The lower grip of a plier stapler also drives the staple. Fingers push it up with about 140 N, 72 mm behind a 4 mm pivot pin; 45.5 mm ahead of the pin it must push a flat blade down with 200 N. The blade offers a window 4 mm wide and 7.1 mm high, whose lower edge starts 5.6 mm above the pin's axis, and the nose in front of it has a slot 4.1 mm wide, from 12.6 mm above the axis to 5.2 mm below. A 14.7 mm wide magazine swings inside the lever, and the frame's cheeks outside are 18.5 mm apart. One spring of 1.4 mm wire bears down 12.5 mm behind and 0.6 mm below the axis; another, 7 mm across, pulls forward with 23 N from 37 mm behind and 35 mm below. The press tools leave at least 0.6 mm between facing walls. Make 200,000 a year.

A single channel can be both grip and driver if its walls pass the magazine on either side and meet again in front. It is 18.0 mm wide and 15.0 mm inside, so it clears the magazine by 0.3 mm and the frame by 0.5 mm in all.

Ahead of the pin the walls crank inward at 22° and run on as two parallel arms. With two 1.5 mm layers and the 0.6 mm the tools need, the tip is 3.6 mm wide and passes both window and slot. It is 6.4 mm high, which leaves 0.7 mm in the window at rest, and still 0.4 mm at the slot's lower end, where the lever has tilted 13.6° against the blade.

The sheet is S355, since the slim arms carry 200 N. A progressive die cranks the arms in the flat, then the channel is folded. Only the tip, which rubs on the blade, is case-hardened; the whole is chromed for the hand. A notch in the back edge seats one spring, and a tongue lanced from the floor hooks the other.

The model, in FreeCAD:

```python
"""Lever."""

import FreeCAD as App
import Part
from FreeCAD import Vector
from math import copysign, cos, pi, radians, sin, tan

LEG = 6
STAPLE_WIRE = 0.5
STAPLE_PITCH = 0.6
CHANNEL_W = 13.1
CHUTE = STAPLE_PITCH + 0.05
LEVER_T = 1.5
MAG_T = 0.8
NOSE_T = 1.2
PLATED_PLAY = 0.3
EDGE_PLAY = 0.1
MAG_W = CHANNEL_W + 2 * MAG_T
LEVER_W = MAG_W + PLATED_PLAY + 2 * LEVER_T
FRONT = -47
TONGUE_W = 2.6
TONGUE_GAP = 0.4
FLOOR = -13.3
BED = FLOOR + MAG_T
CROWN_Z = BED + LEG + STAPLE_WIRE
FACE_X = FRONT + NOSE_T
CHUTE_X = FACE_X + CHUTE
HEEL_X, HEEL_Z, LEVER_SLOPE, LEVER_R = -4.5, -29.3, 15, 3.2
LEVER_FLAT, LEVER_ARCS = 43.5, [(55, 13), (112, -36)]
LEVER_RIM = [(28, -24.8), (34.7, -33.2), (45, -36.2), (57, -37.1), (72, -39.5), (88, -44.5), (101, -50.5), (106.5, -55.3), (107.6, -62)]
TIP_H, TIP_X, TIP_Z = 6.4, -48, 9.3
TIP_SEAM = 0.6  # as near as the press brings the two arms
CRANK_X, CRANK_ANGLE, CRANK_R, ARM_TOP, ARMPIT = -10, 22, 8, (3, 14.2), (-12, 1.8)
LEVER_TONGUE_X, LEVER_TONGUE = 38.2, [0.5, (1.8, 70), 0.6, (1.8, -70), 2.4, (2.2, 30), 1.4, (2.2, -55), 0.5]
WALL_Y, TIP_W = (LEVER_W - LEVER_T) / 2, 2 * LEVER_T + TIP_SEAM
CRANK_END = CRANK_X - (LEVER_W - TIP_W) / 2 / tan(radians(CRANK_ANGLE))
RIVET_D = 4
RIVET_PLAY = 0.2
DRIVER_WIRE = 1.4
DRIVER_R = 3.2
DRIVER_KNEE = 2.1
DRIVER_LEAN = 10
DRIVER_LEG = 10  # on the lever
COIL_Z = DRIVER_R - (DRIVER_WIRE + RIVET_D + 0.1) / 2  # it presses up under the rivet
LEAN = radians(DRIVER_LEAN)
TOE_X = DRIVER_R * sin(LEAN) + (DRIVER_LEG + DRIVER_KNEE) * cos(LEAN)
TOE_Z = COIL_Z - DRIVER_R * cos(LEAN) + (DRIVER_LEG + DRIVER_KNEE) * sin(LEAN)
SLOPE = radians(LEVER_SLOPE)
TROUGH = App.Placement(
    Vector(HEEL_X, 0, HEEL_Z),
    App.Rotation(Vector(cos(SLOPE), 0, -sin(SLOPE)), Vector(sin(SLOPE), 0, cos(SLOPE)), Vector(0, -1, 0), "ZXY"),
)  # x runs along the floor, y up from it


def path(start, angle, moves):
    """Points and headings at the start, middle and end of tangent moves: a number is a straight, a pair is a radius and a turn."""
    (x, y), way = start, radians(angle)
    stations = [(x, y, way)]
    for move in moves:
        if isinstance(move, tuple):
            turn = radians(move[1])
            step = 2 * move[0] * sin(abs(turn) / 4)
        else:
            turn, step = 0, move / 2
        for _ in range(2):
            x += step * cos(way + turn / 4)
            y += step * sin(way + turn / 4)
            way += turn / 2
            stations.append((x, y, way))
    return stations


def line(start, end):
    return Part.LineSegment(start, end).toShape()


def arc(start, middle, end):
    return Part.Arc(start, middle, end).toShape()


def sheet(start, angle, moves, t):
    """Section of sheet t thick about its middle line."""
    stations = path(start, angle, moves)
    left = [Vector(x - t / 2 * sin(way), y + t / 2 * cos(way), 0) for x, y, way in stations]
    right = [Vector(x + t / 2 * sin(way), y - t / 2 * cos(way), 0) for x, y, way in stations]
    edges = []
    for points, order, across in ((left, moves, right[-1]), (right[::-1], moves[::-1], left[0])):
        for move, begin, middle, end in zip(order, points[::2], points[1::2], points[2::2]):
            edges.append(arc(begin, middle, end) if isinstance(move, tuple) else line(begin, end))
        edges.append(line(points[-1], across))
    return Part.Face(Part.Wire(edges))


def rounded(points, r):
    """Edges in the XZ plane from the first of points through the others, with the corners rounded to radius r."""
    points = [Vector(x, 0, z) for x, z in points]
    edges, last = [], points[0]
    for before, corner, after in zip(points, points[1:], points[2:]):
        back = (before - corner).normalize()
        ahead = (after - corner).normalize()
        half = back.getAngle(ahead) / 2
        start = corner + back * (r / tan(half))
        middle = corner + (back + ahead).normalize() * (r / sin(half) - r)
        end = corner + ahead * (r / tan(half))
        edges += [line(last, start), arc(start, middle, end)]
        last = end
    return edges + [line(last, points[-1])]


def spline(points, first, last):
    """Cubic spline through points, its parameter the chord length, with first and last as the derivatives at its ends."""
    n = len(points)
    h = [(b - a).Length for a, b in zip(points, points[1:])]
    chords = [(b - a) * (1 / s) for a, b, s in zip(points, points[1:], h)]
    slopes = [first] + chords[1:] + [last]
    # Relax the inner slopes until the curvature runs through every point
    for _ in range(80):
        for i in range(1, n - 1):
            pull = (chords[i - 1] * 3 - slopes[i - 1]) * h[i] + (chords[i] * 3 - slopes[i + 1]) * h[i - 1]
            slopes[i] = pull * (0.5 / (h[i - 1] + h[i]))

    poles = [points[0], points[0] + first * (h[0] / 3)]
    for i in range(1, n - 1):
        a = points[i] + slopes[i] * (h[i] / 3)
        b = points[i + 1] - slopes[i + 1] * (h[i] / 3)
        poles.append(a + (a - b) * (h[i - 1] / h[i]))
    poles += [points[-1] - last * (h[-1] / 3), points[-1]]
    knots = [float(sum(h[:i])) for i in range(n)]
    curve = Part.BSplineCurve()
    curve.buildFromPolesMultsKnots(poles, [4] + [1] * (n - 2) + [4], knots, False, 3)
    return curve.toShape()


def trough_section(x, z, way):
    """The trough's U section, square to its floor at x, z."""
    r = LEVER_R - LEVER_T / 2
    moves = [50 - LEVER_R, (r, 90), 2 * (WALL_Y - r), (r, 90), 50 - LEVER_R]
    section = sheet((-WALL_Y, 50), -90, moves, LEVER_T)
    section.Placement = App.Placement(
        Vector(x, 0, z),
        App.Rotation(Vector(0, 1, 0), Vector(-sin(way), 0, cos(way)), Vector(cos(way), 0, sin(way)), "ZXY"),
    )
    return section


def lever_form():
    """The lever's untrimmed form: a wavy trough whose walls are cranked inward at the front as the driver arms."""
    y, r = (TIP_W - LEVER_T) / 2, CRANK_R + LEVER_T / 2
    bend = r * tan(radians(CRANK_ANGLE) / 2)
    moves = [
        CRANK_END - (FRONT - 10) - bend,
        (r, CRANK_ANGLE),
        (WALL_Y - y) / sin(radians(CRANK_ANGLE)) - 2 * bend,
        (r, -CRANK_ANGLE),
        10 - CRANK_X - bend,
    ]
    arm = sheet((FRONT - 10, y), 0, moves, LEVER_T)
    arm = arm.translated(Vector(0, 0, HEEL_Z + 2 * LEVER_R)).extrude(Vector(0, 0, 42))
    parts = [arm.mirror(Vector(0, 0, 0), Vector(0, 1, 0))]

    along = Vector(cos(SLOPE), 0, -sin(SLOPE))
    back = (HEEL_X - 5 * cos(SLOPE), HEEL_Z + 5 * sin(SLOPE), -SLOPE)
    parts.append(trough_section(*back).extrude(along * (5 + LEVER_FLAT)))
    stations = path((HEEL_X, HEEL_Z), -LEVER_SLOPE, [LEVER_FLAT, *LEVER_ARCS])
    for (r, turn), (x, z, way) in zip(LEVER_ARCS, stations[2::2]):
        side = copysign(1, turn)
        centre = Vector(x - side * r * sin(way), 0, z + side * r * cos(way))
        parts.append(trough_section(x, z, way).revolve(centre, Vector(0, -side, 0), abs(turn)))
    return arm.fuse(parts).removeSplitter()


def lever_side():
    top, bottom, neck = TIP_Z + TIP_H / 2, TIP_Z - TIP_H / 2, CHUTE_X + 2.5
    rim = [Vector(x, 0, z) for x, z in LEVER_RIM]
    back = (rim[0] - Vector(ARM_TOP[0], 0, ARM_TOP[1])).normalize()
    heel = (HEEL_X, LEVER_RIM[-1][1])
    edges = [arc(Vector(TIP_X, 0, bottom), Vector(TIP_X - TIP_H / 2, 0, TIP_Z), Vector(TIP_X, 0, top))]
    edges += rounded([(TIP_X, top), (neck, top), ARM_TOP, LEVER_RIM[0]], 12)
    edges.append(spline(rim, back, Vector(-0.2, 0, -1)))
    edges.append(line(rim[-1], Vector(heel[0], 0, heel[1])))
    edges += rounded([heel, (HEEL_X, CROWN_Z), ARMPIT, (neck, bottom), (TIP_X, bottom)], 11)
    side = Part.Face(Part.Wire(edges))
    return side.translated(Vector(0, -LEVER_W, 0)).extrude(Vector(0, 2 * LEVER_W, 0))


# The notch that a toe of the driver spring drops into, and the rivet's hole
notch_r = (DRIVER_WIRE + 0.3) / 2
notch_bottom = TOE_Z - (DRIVER_WIRE + EDGE_PLAY) / 2
notch_top = notch_bottom + 5
a = Vector(TOE_X - notch_r, -LEVER_W, notch_bottom + notch_r)
b = Vector(TOE_X + notch_r, -LEVER_W, notch_bottom + notch_r)
c = Vector(TOE_X + notch_r, -LEVER_W, notch_top - notch_r)
d = Vector(TOE_X - notch_r, -LEVER_W, notch_top - notch_r)
notch = Part.Face(Part.Wire([
    arc(a, Vector(TOE_X, -LEVER_W, notch_bottom), b),
    line(b, c),
    arc(c, Vector(TOE_X, -LEVER_W, notch_top), d),
    line(d, a),
])).extrude(Vector(0, 2 * LEVER_W, 0))
rivet_hole = Part.makeCylinder((RIVET_D + RIVET_PLAY) / 2, 2 * LEVER_W, Vector(0, -LEVER_W, 0), Vector(0, 1, 0))

# The window and the strip of a tongue that is lanced from sheet
tongue_l = sum(move[0] * abs(move[1]) * pi / 180 if isinstance(move, tuple) else move for move in LEVER_TONGUE)
window_l = tongue_l - LEVER_TONGUE[0] + TONGUE_GAP / 2
window = Part.makeBox(
    window_l,
    4 * LEVER_T,
    TONGUE_W + 2 * TONGUE_GAP,
    Vector(LEVER_TONGUE_X + LEVER_TONGUE[0], -1.5 * LEVER_T, -TONGUE_W / 2 - TONGUE_GAP),
)
window.Placement = TROUGH
tongue = sheet((LEVER_TONGUE_X, LEVER_T / 2), 0, LEVER_TONGUE, LEVER_T)
tongue.Placement = TROUGH
tongue = tongue.translated(Vector(0, -TONGUE_W / 2, 0)).extrude(Vector(0, TONGUE_W, 0))

result = lever_form().common(lever_side()).cut(notch).cut(rivet_hole).cut(window).fuse(tongue).removeSplitter()
Part.show(result)
```
